A drone motor's three winding ends pass through a wet deck into a sealed controller room. This housing holds their sockets, so that the controller can be pulled off and pushed back on.

From the rotor axis and z = 0 at the module's foot:

- Sockets: 4.5 across, at x -6, 0 and 6, y -21.5, from z 13.65 to 26.65. The top 0.6 is a 5.3 rim. Soldered, they come down from above and are potted.
- Deck: an oval hole 6.5 wide and 18.5 long, z 21.5 to 25, opening from z 22.9 into an 8.5 wide gland for a 1.5 O-ring, 9.1 at its mouth. The collar round it ends at z 25, 6.5 from the sockets' line.
- Above: the motor base's rim, radius 18.8 to 20, underside at z 28.

It must find its own place over the controller's pins, and stay put when they push or pull. IPX6 below the deck. 4,000 a year.

PBT-GF30 hardly swells in water, so the O-ring's squeeze stays as designed; nylon would grow. Injection moulding forms the oval and its bores at once.

The nose is 6.2 wide in the 6.5 hole. It can float 0.15 each way to meet the pins, while the 1.5 cord, in a gap of 1.15, still has 0.2 of squeeze on the looser side.

Above the deck a hood fills the height from 25.1 to 28. The motor's rim stops it when the pins push up, and the collar when they pull down. The hood overlaps the gland's mouth by only 0.35, so a 10 mm wide heel runs inward to the collar's edge and gives it a firm seat.

The bores are 4.56. The sockets' rims rest at z 26.05 in the floor of a 5.8 wide well, which holds the potting.

The part in build123d (millimetres):

```python
"""Motor plug. Drawn where it sits: its hood lies under the stator base's skirt, and its heel on the deck's collar."""

from build123d import *

POD_FOOT = 8
DRAFT = 1
LEAD_PITCH = 6
PHASE_Y = -21.5
BULLET_COLLAR = 1.5
BULLET_SOCKET_D = 4.5
BULLET_SOCKET_L = 13
BULLET_RIM_T = 0.6
PHASES = [(k * LEAD_PITCH, PHASE_Y) for k in (-1, 0, 1)]
NOSE_R = 3.1
NOSE_Z = 21.7
HOOD_R = 4.9
HOOD_Z = 25.1
WELL_R = 2.9
HEEL_W = 10
GLAND_R = 6.5
PCB_T, FET_T, PAD_T, PAD_SQUEEZE = 1.6, 1, 1.5, 0.35
PCB_Z = POD_FOOT + PAD_T - PAD_SQUEEZE + FET_T
PCB_TOP = PCB_Z + PCB_T
BULLET_SOCKET_Z = PCB_TOP + BULLET_COLLAR + 0.4
WELL_Z = BULLET_SOCKET_Z + BULLET_SOCKET_L - BULLET_RIM_T
BASE_Z = 28
ABOVE = (Align.CENTER, Align.CENTER, Align.MIN)


def level(z):
    return Plane.XY.offset(z)


def phase_outline(radius):
    """An oval round the three bullet connectors."""
    with BuildSketch() as outline:
        with Locations((0, PHASE_Y)):
            SlotCenterToCenter(2 * LEAD_PITCH, 2 * radius)
    return outline.sketch


with BuildPart() as plug:
    extrude(level(HOOD_Z) * phase_outline(NOSE_R), NOSE_Z - HOOD_Z)
    chamfer(plug.edges().group_by(Axis.Z)[0], 0.4)
    with BuildSketch(level(HOOD_Z)):
        add(phase_outline(HOOD_R))
        with Locations((0, PHASE_Y)):
            RectangleRounded(HEEL_W, GLAND_R, 1, align=(Align.CENTER, Align.MIN))
    extrude(amount=BASE_Z - HOOD_Z, taper=DRAFT)
    with Locations(*[(x, y, NOSE_Z) for x, y in PHASES]):
        Cylinder(BULLET_SOCKET_D / 2 + 0.03, WELL_Z - NOSE_Z, align=ABOVE, mode=Mode.SUBTRACT)
    extrude(level(WELL_Z) * phase_outline(WELL_R), BASE_Z - WELL_Z, mode=Mode.SUBTRACT)

result = plug.part
```
